The robot's battery stands in a sheet steel tray and is held down from above by a strap on two threaded rods. Put something between battery and tray floor that stops it rattling and sliding when the robot crosses door sills.

The battery weighs 12 kg and has a flat base of 260 × 160. The tray's floor is 262 × 162 inside its lips, with bends of 3 mm radius along the edges. Four button-head screws stand on that floor, 200 apart lengthwise and 100 apart across, about the common centre; the heads are 9.5 in diameter and 2.75 high, and the battery must not touch them. The battery is lifted out for service, and the piece should stay behind. Expect warmth from charging and the odd splash of cleaner. One per robot, 60 a year.

Rubber sheet gives both cushion and grip. I take EPDM, which stands warmth and cleaners, and have it cut flat, with no mould to pay for at this volume.

The screw heads set the thickness. At 4 mm, and with 0.5 allowed for the strap's squeeze, the battery still rides 0.75 above them. Whether the chosen grade gives that much under the strap is to be tried.

The outside is 240 × 140, so the edge stays 11 from the tray's lips and never climbs the bends. A window of 160 × 70 leaves a frame 35 to 40 wide, which supports the battery near its edges, where it resists rocking best. Four 12 mm holes clear the screw heads by 1.25 all round. Glue on the tray keeps the pad in place when the battery comes out.

The part in CadQuery (millimetres):

```python
"""Battery pad."""

import cadquery as cq

BATTERY = (260, 160, 180)
PAD_T = 4
BATTERY_SCREWS = (200, 100)


pad = (
    cq.Workplane("XY")
    .rect(BATTERY[0] - 20, BATTERY[1] - 20)
    .extrude(PAD_T)
    .edges("|Z")
    .fillet(5)
)
window = (
    cq.Workplane("XY")
    .rect(BATTERY[0] - 100, BATTERY[1] - 90)
    .extrude(PAD_T)
    .edges("|Z")
    .fillet(10)
)
screws = (
    cq.Workplane("XY")
    .rarray(BATTERY_SCREWS[0], BATTERY_SCREWS[1], 2, 2)
    .circle(6)
    .extrude(PAD_T)
)

result = pad.cut(window).cut(screws)
```
